Three 6 mm balls roll between the two ramp plates of a motorcycle's clutch release, and this piece keeps them 120° apart on a 22 mm circle. The plates' faces are 2.2 mm apart at rest and 4.6 mm at full lift, and the piece floats between them, turning 17.5° with the balls and back again. It lies in a 32 mm bore, and an 11.92 mm stem passes through its middle. Balls and piece must go in, and come out for service, as one set that cannot fall apart. It carries only the small forces that keep the balls in step, and works in grease. Yearly need: 40,000.

The gap at rest decides the form: with only 2.2 mm between the plates, a 1 mm sheet has to hold 6 mm balls from both sides. It is soft DC01 steel, so a ring punch can raise a lip 0.45 mm high round each hole on both faces. The holes are 6.2 mm, and the lips close to 5.8 mm, which the ball cannot pass. Over the lips the piece is 1.9 mm thick, which leaves 0.3 mm of float.

The disc is 31 mm across, clear of the bore, and its 12.4 mm centre hole runs loosely round the stem. That leaves 1.4 mm of metal outside each ball hole and 1.7 mm inside, both more than the sheet's thickness, as piercing needs.

Piercing and blanking in one die, then staking over the balls, makes the set without any further piece.

The model, in CadQuery:

```python
"""Cage. Its middle is z = 0. On both faces a ring punch stakes up a lip round each hole, which shuts the ball in."""

import cadquery as cq

BALL_R = 11
CAGE_D, CAGE_T, CAGE_HOLE, CAGE_MOUTH, CAGE_LIP, STEM_HOLE = 31, 1, 6.2, 5.8, 0.45, 12.4


def revolved(corners):
    """A solid about z, from the corners (radius, z) of its section."""
    return cq.Workplane("XZ").polyline(corners).close().revolve(360, (0, 0, 0), (0, 1, 0))


staked = True

r, face = CAGE_HOLE / 2, CAGE_T / 2
lip = revolved([(r, face), (r + 0.35, face), (r + 0.1, face + CAGE_LIP), (CAGE_MOUTH / 2, face + CAGE_LIP)])
groove = revolved([(r + 0.35, face), (r + 0.45, face - 0.3), (r + 1.15, face)])
cage = (
    cq.Workplane("XY")
    .circle(CAGE_D / 2)
    .circle(STEM_HOLE / 2)
    .polarArray(BALL_R, 0, 360, 3)
    .circle(r)
    .extrude(CAGE_T / 2, both=True)
)
if staked:
    for angle in (0, 120, 240):
        for side in (0, 180):
            lip_here, groove_here = (
                tool.rotate((0, 0, 0), (1, 0, 0), side)
                .translate((BALL_R, 0, 0))
                .rotate((0, 0, 0), (0, 0, 1), angle)
                for tool in (lip, groove)
            )
            cage = cage.union(lip_here).cut(groove_here)

result = cage
```
